Over a long buffer trough that is live at 600 V, this clear cover keeps fingers out and swings away for filling. From the tank's mid-planes and underside, it hinges on 4 mm studs, 3.5 mm long, on end faces 180 mm either way, 67.5 mm out and 37 mm up; the trough's rim is 44 mm up and 70.5 mm out, with a pouring bay 200 mm long that reaches 72.5 mm, and shoulders 42 mm up can carry the shut cover. The tank's lid has a leg beside each end face, 32.2 to 42.2 mm out at its root and tapering to 33.2 to 41.2 mm at its foot, which is 17 mm up when the lid is on. With the lid on, the cover must stay shut; with the cover open, the lid must be held at least 20 mm high. It comes off for washing, and 4,000 are made a year.

The lid's legs can do the locking, so the cover needs no latch. Each end cheek carries a sickle, a ring segment from 19 to 30 mm round the stud. Shut, its heel lies close beside the lid's leg, which stops it after a few degrees. Open, it has swung into the leg's path and holds the lid about 30 mm up.

The cover is one polycarbonate moulding: clear, and springy enough to snap on. Each ear has a 4.3 mm bore with a 3.6 mm mouth for the 4 mm stud. The mouth points across the load at the open stop, so leaning on an open cover doesn't pull it off; it unclips at 72 degrees.

The roof is 2.5 mm thick, slopes 7 degrees towards the outside and curls over the trough's rim. It bulges over the pouring bay. The 3 mm cheeks rest on the shoulders, so the cover's own weight keeps it shut. Slides in the tool form the cheeks.

The part in CadQuery (millimetres):

```python
"""Lower cover. Guards the lower buffer. Its ears snap over the tank's studs, with their mouths across the load of the open stop; its cheeks lie on the shoulders. The origin is on the studs' axis, midway between them; +Y points out from the tank and +Z up."""

from math import cos, radians, sin, sqrt, tan
import cadquery as cq

LEAN = 0.6
WALL = 3
THIN = 2.5
PLAY = 0.3
TANK_X = 180
BAY_X, BAY = 100, 2
STUD_H = 37
STUD_D = 4
SHOULDER_H = 42
COVER_R, COVER_REACH, BAY_REACH, COVER_SLOPE, COVER_LIP, EAR_R = 8, 24.5, 26, 7, 65, 5
EAR_BACK, EAR_TIP, EAR_BARB = 6.5, 2.8, 0.2
SICKLE_IN, SICKLE_OUT, HEEL_ANGLE, TAIL_ANGLE = 19, 30, 211, 253.5


def slope(angle):
    return tan(radians(angle))


def polar(radius, angle):
    return radius * cos(radians(angle)), radius * sin(radians(angle))


CHEEK_FACE = cq.Plane(origin=(TANK_X + PLAY, 0, 2 * COVER_R), xDir=(0, 1, 0), normal=(1, 0, slope(LEAN)))


def cover_section(radius, lip=COVER_LIP, reach=COVER_REACH, x=0):
    """All under a roof that slopes down to the studs and curls round them."""
    start, middle, tip = (polar(radius, 90 - angle) for angle in (COVER_SLOPE, (COVER_SLOPE + lip) / 2, lip))
    return (
        cq.Workplane("YZ", origin=(x, 0, 0))
        .moveTo(*start)
        .threePointArc(middle, tip)
        .lineTo(0, 0)
        .lineTo(-reach, 0)
        .lineTo(-reach, start[1] + (reach + start[0]) * slope(COVER_SLOPE))
        .close()
    )


inner, ledge, throat = TANK_X + PLAY, SHOULDER_H - STUD_H, STUD_D / 2 - EAR_BARB
heel, tail = polar(SICKLE_OUT, HEEL_ANGLE), polar(SICKLE_OUT, TAIL_ANGLE)
side = cq.Workplane("YZ", origin=(inner, 0, 0))


def span(y0, y1, z0, z1):
    """A plate of the cheek by its edges."""
    return side.center((y0 + y1) / 2, (z0 + z1) / 2).rect(y1 - y0, z1 - z0).extrude(WALL)


# interlock: the lid's leg bars the sickle's heel; once the cover is open, the sickle lies in the leg's way
sickle = (
    side.moveTo(*heel)
    .threePointArc(polar(SICKLE_OUT, (HEEL_ANGLE + TAIL_ANGLE) / 2), tail)
    .lineTo(tail[0], -sqrt(SICKLE_IN**2 - tail[0] ** 2))
    .threePointArc((-SICKLE_IN, 0), (-sqrt(SICKLE_IN**2 - ledge**2), ledge))
    .lineTo(-COVER_REACH, ledge)
    .close()
    .extrude(WALL)
)
mouth = (
    side.polyline([
        (0, throat), (0, -throat), (EAR_TIP - 1, -throat), (EAR_TIP, -throat - 0.5),
        (EAR_TIP, -EAR_R), (EAR_R, -EAR_R), (EAR_R, throat + 0.7), (EAR_TIP - 1, throat),
    ])
    .close()
    .extrude(WALL)
)
cheek = (
    cover_section(COVER_R + 1, x=inner)
    .extrude(WALL)
    .cut(span(-SICKLE_OUT, EAR_R, -1, ledge))
    .union(sickle)
    .union(span(-EAR_BACK, EAR_R, 0, ledge))
    .union(span(-EAR_BACK, EAR_R, -EAR_R, EAR_R).edges("|X").fillet(EAR_R - 0.1))
    .cut(side.circle((STUD_D + PLAY) / 2).extrude(WALL))
    .cut(mouth)
    .intersect(cq.Workplane(CHEEK_FACE).rect(100, 100).extrude(3 * WALL))
)

cover = (
    cover_section(COVER_R + THIN)
    .extrude(inner + WALL, both=True)
    .union(cover_section(COVER_R + BAY + THIN, reach=BAY_REACH).extrude(BAY_X + WALL, both=True))
    .cut(cover_section(COVER_R).extrude(inner + WALL, both=True))
    .cut(cover_section(COVER_R + BAY, reach=BAY_REACH).extrude(BAY_X + WALL - THIN, both=True))
    .union(cheek)
    .union(cheek.mirror("YZ"))
)

result = cover
```
